Please draw the earthing point for a robot's cast frame. A 4 mm² protective conductor comes down from a harness above the frame's floor and ends in an M6 ring terminal.

The floor is painted cast iron and offers two tapped M6 holes, 72 mm apart. Midway between them, the terminal must sit 50 mm above the floor on an upright face 29 mm away from the line of the holes. That face looks back over the holes, because the wire arrives from that side. The terminal's screw is an M6x8 with a serrated washer, and it must be possible to tighten it without a spanner behind. The frame swings and stops hard all day, but the only load is the wire's own weight and a fitter's tightening torque. Indoor air, some dust; 400 a year.

An upright face over two floor screws is a simple angle, so I laser-cut it from S235, fold it once and zinc plate it. The plating leaves the terminal a metallic face, which paint would not. The foot needs bare metal too: on the floor's paint, the earth path would hang on the threads of two screws. So I ask the frame's designer to mask a patch of 112 x 38 mm when the frame is painted. That is the foot's flat, 106 x 32 mm, and 3 mm all round, so that no edge of paint holds it off the iron. A frame that comes painted there is scraped bare before the bracket goes on. The rim that still shows is touched up once the screws are tight, to keep rust out of the joint.

The sheet is 6 mm thick because the terminal's screw has to hold in the bracket itself. An M6 thread then has a full diameter of engagement, with no loose nut behind. As a conductor the section is far more than a 4 mm² wire needs.

The foot has two 6.6 mm holes at 72 pitch. They lie 20 mm from the start of the bend, so the screw heads sit on flat metal clear of the 9 mm inside radius. The upright rises to 74 mm, which leaves 24 mm above the terminal's thread. The blank is 106 wide, 17 mm beyond each foot hole.

The model, in FreeCAD:

```python
"""Earth bracket. It stands on the floor at z = 0; x runs from the foot's free edge, 12 mm before the line of its holes, toward the upright."""

import math
import FreeCAD as App
import Part
from FreeCAD import Vector

CLEAR = {3: 3.4, 4: 4.5, 5: 5.5, 6: 6.6, 8: 9, 10: 11, 12: 13.5, 16: 17.5, 20: 22, 24: 30}
X, Y, Z = Vector(1, 0, 0), Vector(0, 1, 0), Vector(0, 0, 1)

EARTH_PITCH = 36
BEND = 1.5

t, width, corner = 6, 106, 4
foot, upright = 32, 59
inner = BEND * t
outer = inner + t
top = outer + upright


def bend_point(r, angle):
    """A point on the bend at radius r, angle degrees on from the foot."""
    a = math.radians(angle)
    return Vector(foot + r * math.sin(a), -width / 2, outer - r * math.cos(a))


def bend_arc(r):
    return Part.Arc(bend_point(r, 0), bend_point(r, 45), bend_point(r, 90)).toShape()


# Side profile of the folded strip
foot_end = Part.makePolygon([
    bend_point(inner, 0),
    Vector(0, -width / 2, t),
    Vector(0, -width / 2, 0),
    bend_point(outer, 0),
])
upright_end = Part.makePolygon([
    bend_point(outer, 90),
    Vector(foot + outer, -width / 2, top),
    Vector(foot + inner, -width / 2, top),
    bend_point(inner, 90),
])
profile = Part.Wire(foot_end.Edges + [bend_arc(outer)] + upright_end.Edges + [bend_arc(inner)])
part = Part.Face(profile).extrude(Y * width)

# Rounded corners of both free ends: the only edges as long as the sheet is thick
part = part.makeFillet(corner, [e for e in part.Edges if abs(e.Length - t) < 1e-6])

# Clearance holes in the foot and the M6 thread through the upright
holes = [Part.makeCylinder(CLEAR[6] / 2, t + 2, Vector(12, s * EARTH_PITCH, -1), Z) for s in (1, -1)]
holes.append(Part.makeCylinder(6 / 2, t + 2, Vector(foot + inner - 1, 0, 50), X))

result = part.cut(holes)
Part.show(result)
```
